- The tube of a single-acting lift cylinder in a truck's mast, which stands upright.
- Piston: for a 50 mm bore, 44 long. Its seal stands 0.7 proud all round before it is fitted.
- Stroke 2000. A spacer of 120 above the piston keeps it off the gland at full stroke.
- Foot: a spigot of 49.8, 8 long, enters the lower end. The piston rests on it.
- Head: a ring with a socket of 60.2 goes over the upper end. The gland's nose lies level with that end and stops the spacer.
- The tube passes two mast plates through holes of 62, their undersides 689 and 1764 above its lower end.
- Pressure: up to 125 bar under the piston. The space above is vented.
- 240 a year.

Length follows from what must fit inside: 8 for the spigot, 44 for the piston, 120 for the spacer and 2000 of stroke, so 2172 mm.

Honed cylinder tube of 50 by 60 is sold ready for seals, so the bore needs no work. The 5 mm wall sees 69 MPa at the bore under 125 bar (12.5 × (30² + 25²) / (30² − 25²)), low for S355. The outside of 60 leaves 1 mm all round in the mast plates, which steady the tube, and fits the head's socket.

The piston goes in from the top. There the bore opens by 1.5 mm a side over 2.6 mm of length, a 30° lead-in. That is more than the 0.7 by which the seal stands out, so its edge is squeezed in gradually and not cut.

The tube is sawn and chamfered, then welded to foot and head. S355 welds without preheating at this wall. Only the outside is painted.

The model, in CadQuery:

```python
"""Main barrel."""

import cadquery as cq

BORE = 50
TUBE_WALL = 5
SPIGOT = 8
PISTON_H = 44
LEAD_IN = (1.5, 2.6)
MAIN_STROKE = 2000
MAIN_STOP_TUBE = 120


def spun(profile):
    """A solid of revolution about Z from its (radius, z) corners."""
    return cq.Workplane("XZ").polyline(profile).close().revolve(360, (0, 0), (0, 1))


def make_barrel(stroke, stop_tube=0, bore=BORE):
    r, length = bore / 2, SPIGOT + PISTON_H + stop_tube + stroke
    return spun([(r, 0), (r + TUBE_WALL, 0), (r + TUBE_WALL, length), (r + LEAD_IN[0], length), (r, length - LEAD_IN[1])])


def make_main_barrel():
    return make_barrel(MAIN_STROKE, MAIN_STOP_TUBE)


result = make_main_barrel()
```
